- Purpose: cover and tie the joint between the front and back halves of a humanoid's plastic pelvis ring, on its right side.
- Datum: the height of the hips on the body's middle plane; x to the robot's left, y backward, z up.
- The halves meet at y = -10. Their wall is 2.5 mm thick.
- The ring's outside lies at x = -125 at z = 58, -123 at z = 82 and -113 at z = 104. It curves round to the front at y = -75 and to the back at y = 86.
- Each half has a 3.4 mm hole through its side, at y = -24 and y = 4, and an M3 nut goes behind each. The holes are square to the sloping surface: they leave the ring at about z = 91, and pass z = 92 at 2.4 mm outside it.
- The hip turns beneath, about an axis along x at y = -10, z = 0. Keep outside a radius of 78 mm.
- It is a visible part that takes knocks from doorways and van floors.
- 300 pieces a year.

A knock on the ring's side would open its joint, so the plate has to bridge it and be tougher than the plastic. I cast it in A356 by lost wax, which follows the double curve, and polish it.

The inside follows the ring with a 0.2 mm gap, and the plate is 2.2 mm thick. An M3 countersink is about 1.7 mm deep in it, so the head lies flush and some metal remains beneath. One screw goes into each half, 14 mm either side of the joint, and draws both against the same piece.

The plate wraps round both corners as far as x = -103, so it also hooks over the ring. Its lower edge is cut to the 78 mm arch. In the middle that leaves a band from z = 78 to 107, and the ends run down to z = 61, where the hip no longer limits them.

The part in CadQuery (millimetres):

```python
"""Right hip plate."""

import math
import cadquery as cq

HIP_Y = -10
CLEAR = {2: 2.4, 2.5: 2.9, 3: 3.4, 4: 4.5, 5: 5.5, 6: 6.6}
FRONT = -1
BACK = 1


def section(z, half, front, back, above, below, slope):
    """The outline across Z at z: half wide to each side at HIP_Y, front to back deep. above, below: the fullness of the back and the front; 2 an ellipse, 3 full, 6 nearly square. Both halves lean in from HIP_Y by slope, the draft."""
    edges = []
    for high, power in ((back - HIP_Y, above), (front - HIP_Y, below)):
        lean = min(slope * abs(high), 0.6 * half)
        turns = [k * math.pi / 400 for k in range(401)]
        rise = [abs(math.sin(t)) ** (2 / power) if 0 < k < 400 else 0 for k, t in enumerate(turns)]
        fine = [
            cq.Vector((half - lean * r) * math.copysign(abs(math.cos(t)) ** (2 / power), math.cos(t)), HIP_Y + high * r, z)
            for t, r in zip(turns, rise)
        ]
        run = [0]
        for a, b in zip(fine, fine[1:]):
            run.append(run[-1] + (b - a).Length)
        points = [fine[0]]
        for k in range(1, 12):
            s = run[-1] * k / 12
            i = sum(length <= s for length in run) - 1
            points.append(fine[i] + (fine[i + 1] - fine[i]) * ((s - run[i]) / (run[i + 1] - run[i])))
        points.append(fine[-1])
        ways = [cq.Vector(-lean, way * high, 0).normalized() * (run[-1] / 12) for way in (1, -1)]
        edges.append(cq.Edge.makeSpline(points, tangents=ways, parameters=list(range(13)), scale=False))
    return cq.Wire.assembleEdges(edges)


def rounded(row, depth):
    """Rows that close the lower end over depth: flat, with an edge of that radius."""
    z, half, front, back, above, below = row
    out = []
    for f in (0.12, 0.2, 0.3, 0.4, 0.5, 0.6, 0.7, 0.8, 0.87, 0.93, 0.97, 0.99, 1):
        edge = depth * (1 - f)
        out.append((z + depth * (1 - math.sqrt(1 - f * f)), half - edge, front + edge, back - edge, above, below))
    return out


def even(rows, least):
    """Rows at even steps, on curves that pass through the given ones and never overshoot them: a loft through uneven sections bulges."""
    steps = [math.hypot(b[0] - a[0], max(abs(v - u) for u, v in zip(a[1:4], b[1:4]))) for a, b in zip(rows, rows[1:])]
    rates = [[(v - u) / h for u, v in zip(a, b)] for a, b, h in zip(rows, rows[1:], steps)]
    slopes = [
        rates[0],
        *([2 * p * q / (p + q) if p * q > 0 else 0 for p, q in zip(a, b)] for a, b in zip(rates, rates[1:])),
        rates[-1],
    ]
    out, count = [], max(min(round(sum(steps) / 18), 26), least)
    for i in range(count):
        s, k = i * sum(steps) / (count - 1), 0
        while k < len(steps) - 1 and s > steps[k]:
            s, k = s - steps[k], k + 1
        t, h = s / steps[k], steps[k]
        out.append(tuple(
            (1 + 2 * t) * (1 - t) ** 2 * a + t * (1 - t) ** 2 * h * p + t * t * (3 - 2 * t) * b + t * t * (t - 1) * h * q
            for a, b, p, q in zip(rows[k], rows[k + 1], slopes[k], slopes[k + 1])
        ))
    return out


def neighbours(rows):
    return [(rows[max(k - 1, 0)], rows[min(k + 1, len(rows) - 1)]) for k in range(len(rows))]


BOND = 0.2  # gap between the ring and the plate
TRIM = -2.4  # depth of the plate's outer face under the ring's outside; negative, since it lies outside

# place, half width, front, back, fullness of the back and of the front
PELVIS_ROWS = (
    (-34, 48, -54, 44, 2.8, 2.8),
    (10, 84, -65, 64, 3, 3),
    (38, 121, -72, 82, 4.5, 4),
    (58, 125, -75, 86, 5, 4.6),
    (82, 123, -73, 85, 4.6, 4.2),
    (104, 113, -68, 80, 3.6, 3.3),
    (122, 99, -62, 74, 3, 3),
)
PELVIS_DRAFT = 1.5
PELVIS_START = 14


def laid(depth):
    """The rows that lie so deep under the skin, with their rounded end."""
    rows = [
        (
            r[0],
            *(r[i] + way * depth * math.hypot(1, (b[i] - a[i]) / (b[0] - a[0])) for i, way in ((1, -1), (2, 1), (3, -1))),
            *r[4:],
        )
        for r, (a, b) in zip(PELVIS_ROWS, neighbours(PELVIS_ROWS))
    ]
    first = rows[0]
    return even(rounded((first[0] + depth, *first[1:]), PELVIS_START - depth) + rows[1:], 10)


def hull(depth):
    """The solid whose surface lies so deep under the skin."""
    rows = laid(depth)
    steep = [min(math.hypot(1, abs(b[1] - a[1]) / (b[0] - a[0])), 4) for a, b in neighbours(rows)]
    return cq.Solid.makeLoft([section(*r, math.tan(math.radians(PELVIS_DRAFT)) * s) for r, s in zip(rows, steep)])


def screw_seat(body, side):
    """The top of a countersunk M3 screw in the plate's outer face, and the way it points out."""
    y, z = HIP_Y + side * 14, 92
    line = cq.Edge.makeLine(cq.Vector(0, y, z), cq.Vector(200, y, z))
    hit = max(line.intersect(body).Vertices(), key=lambda v: v.X)
    face = min(body.Faces(), key=lambda f: f.distance(hit))
    point = cq.Vector(hit.X, hit.Y, hit.Z)
    normal = face.normalAt(point)
    return point, normal if normal.x > 0 else normal * -1


HIP_ARCH = 78
HIP_PLATE_EDGE, HIP_PLATE_FOOT = ((103, 85), (109, 107)), 61

# It wraps round the ring's side, over the joint of its halves.
outside = hull(TRIM)
(x, bend), (_, top) = HIP_PLATE_EDGE
arch = cq.Workplane("YZ", origin=(100, HIP_Y, 0)).circle(HIP_ARCH).extrude(40)
plate = (
    cq.Workplane("XZ")
    .polyline([(x, HIP_PLATE_FOOT), *HIP_PLATE_EDGE, (135, top), (135, HIP_PLATE_FOOT)])
    .close()
    .extrude(100, both=True)
    .edges(cq.selectors.NearestToPointSelector((x, 0, bend)))
    .fillet(8)
    .intersect(cq.Workplane(obj=outside))
    .cut(cq.Workplane(obj=hull(-BOND)))
    .cut(arch)
)

# One screw on each side of the joint holds the plate to that half of the ring
for side in (FRONT, BACK):
    p, n = screw_seat(outside, side)
    seat = cq.Workplane(cq.Plane(origin=p + n * 0.1, normal=n))
    plate = plate.copyWorkplane(seat).pushPoints([(0, 0)]).cskHole(CLEAR[3], 7, 90, depth=1.5 - TRIM)

result = plate.mirror("YZ")
```
